The inner half of a drone's left wing needs its lower skin. x runs outboard from the centreline, stations aft from the nose.

- It spans x = 63 to 725, on ribs at most 134 mm apart. Spruce stringers run along it between the ribs: at 48% of the chord from the root to x = 180, and at 32, 45 and 58% from x = 343.5 outward.
- The underside is flat from 15% of the chord aft. Ahead of that it curves up to a rebate in the leading edge, which starts at station 419 (3.6 mm up) at the root and 401 (2.9 mm up) at x = 725.
- Flap, root to x = 476: hinge line from station 613.5 (x = 64.5) to 576.5 (x = 474.5). Aileron, from x = 533: 577 (x = 534.5) to 562.6 (x = 725). The rear spars' back faces lie 0.6 mm ahead of these lines.
- Between them the wing runs to its trailing edge, about station 648.
- A servo cover, 71 × 62 mm with 4 mm corners, is centred at x = 240, station 538.6, its outboard end turned 5.2° forward.

It carries 5 N m of wing twist. Weight matters most.

Twist puts the skin in shear. The closed wing box encloses about 3,700 mm² at its outer end, so 5 N m gives 0.68 N/mm, or 1.4 MPa in a 0.5 mm skin. So thin a sheet buckles before it breaks, but at the outer end the stringers leave strips only about 30 mm wide. With a cautious 3,000 MPa for the plywood's stiffness, these buckle at about 4.8 × 3,000 × (0.5 / 30)² = 4 MPa. The root is weaker: between its one stringer and the flap's spar the strip is about 58 mm wide, and buckles at about 4.8 × 3,000 × (0.5 / 58)² = 1.1 MPa. The box encloses about 5,800 mm² there, so the stress is 5,000 / (2 × 5,800 × 0.5) = 0.9 MPa. The skin holds, but with little to spare, so it can't be thinner; for the rest, stiffness for the weight decides. I take 0.5 mm birch plywood with its grain at 45°, so the fibres lie along the pull and push that twist makes.

It is cut flat by laser, steamed and bent over a form. The bend is mild, since the sheet stops in the leading edge's rebate instead of going round the nose.

The rear edge follows the back faces of the spars, so the skin is bonded over their full thickness and stays clear of flap and aileron. Between the two it runs on to the trailing edge. The servo's opening is 0.4 mm larger all round than its cover, which then lies in it without rubbing.

The model, in CadQuery:

```python
"""Left inner lower skin.

Here x runs to the right, so this left-hand piece lies at negative x; y = -station, and the flat underside is z = 0.
"""

import math
import cadquery as cq

GLUE = 0.1  # bond line
LEADING_EDGE, SWEEP, CHORD, TAPER = 415, 0.026, 292, 0.091  # at the centre line, and per mm of span
FOIL_NOSE = [(0, 0.035), (0, 0.012), (0.04, 0), (0.15, 0)]  # Bezier poles in chords; a Clark Y
ROOT, SEAM = 63, 725
SKIN = 0.5
SKIN_START = 0.4  # where on the curve the skin starts
FLAP_SPAN, FLAP_LINE = (64.5, 474.5), (613.5, 576.5)
AILERON_SPAN, AILERON_LINE = (534.5, 1268), (577, 521.5)
END_GAP, HINGE_GAP = 1.5, 0.6
FLAP_HORN = 198
ARM_R = 15
HORN_R = 17
LINK_L = 14
LINK_GRIP = 6
ROD = 50
WING_SERVO_RISE = 2  # above the hinge line
BAY = (-52, 19, -38, 24)  # cover, about the servo's arm
COVER_INSET = 4
COVER_GAP = 0.4


def between(a, b, share):
    return a + (b - a) * share


def bezier(poles, t):
    """Point and direction on a Bezier curve."""
    while len(poles) > 2:
        poles = [between(a, b, t) for a, b in zip(poles, poles[1:])]
    return between(*poles, t), (poles[1] - poles[0]).normalized()


def wing_plan(x):
    """Leading edge and chord."""
    return LEADING_EDGE - SWEEP * x, CHORD - TAPER * x


def foil_point(x, t, inset=0):
    """Point on the underside of the nose at x, inset from its surface."""
    front, chord = wing_plan(x)
    point, way = bezier([cq.Vector(x, -front - u * chord, h * chord) for u, h in FOIL_NOSE], t)
    return point + cq.Vector(0, way.z, -way.y) * inset


def foil_curve(x, inset=0, start=0, end=1):
    steps = 2 * len(FOIL_NOSE)
    marks = [between(start, end, (k / steps) ** 1.3) for k in range(steps + 1)]
    rates = [(foil_point(x, t + 1e-6, inset) - foil_point(x, t, inset)) * 1e6 for t in (start, end)]
    points = [foil_point(x, t, inset) for t in marks]
    return cq.Edge.makeSpline(points, tangents=rates, parameters=marks, scale=False)


def line_station(span, line, x, ahead=0):
    """The station at x of a hinge line, or of a parallel ahead of it."""
    slope = (line[1] - line[0]) / (span[1] - span[0])
    return line[0] + slope * (x - span[0]) - ahead * math.hypot(1, slope)


def skin_section(x):
    front, chord = wing_plan(x)
    outside, inside = (foil_curve(x, inset, SKIN_START) for inset in (0, SKIN))
    heel = [
        outside.endPoint(),
        cq.Vector(x, -front - chord, 0),
        cq.Vector(x, -front - chord, SKIN),
        inside.endPoint(),
    ]
    return cq.Wire.assembleEdges([
        outside,
        *[cq.Edge.makeLine(a, b) for a, b in zip(heel, heel[1:])],
        inside,
        cq.Edge.makeLine(inside.startPoint(), outside.startPoint()),
    ])


skin = cq.Workplane(obj=cq.Solid.makeLoft([skin_section(x) for x in (ROOT, SEAM - GLUE)], True))

# flap and aileron
for span, line, x0, x1 in (
    (FLAP_SPAN, FLAP_LINE, ROOT - 5, FLAP_SPAN[1] + END_GAP),
    (AILERON_SPAN, AILERON_LINE, AILERON_SPAN[0] - END_GAP, AILERON_SPAN[1] + END_GAP),
):
    surface = (
        cq.Workplane("XY", origin=(0, 0, -5))
        .polyline([
            (x0, -800),
            (x1, -800),
            (x1, -line_station(span, line, x1, HINGE_GAP)),
            (x0, -line_station(span, line, x0, HINGE_GAP)),
        ])
        .close()
        .extrude(60)
    )
    skin = skin.cut(surface)

# flap servo bay, square to the hinge line
reach = ROD + 2 * (LINK_L - LINK_GRIP)
servo_y = math.sqrt(reach ** 2 - (HORN_R + WING_SERVO_RISE - ARM_R) ** 2)
x0, x1, y0, y1 = BAY
flap_hinge = cq.Plane(
    origin=(FLAP_SPAN[0], -FLAP_LINE[0], -5),
    xDir=(FLAP_SPAN[1] - FLAP_SPAN[0], FLAP_LINE[0] - FLAP_LINE[1], 0),
    normal=(0, 0, 1),
)
bay = (
    cq.Workplane(flap_hinge)
    .center(FLAP_HORN + (x0 + x1) / 2, servo_y + (y0 + y1) / 2)
    .rect(x1 - x0 + 2 * COVER_GAP, y1 - y0 + 2 * COVER_GAP)
    .extrude(60)
    .edges("|Z")
    .fillet(COVER_INSET + COVER_GAP)
)
skin = skin.cut(bay)

result = skin.mirror("YZ")
```
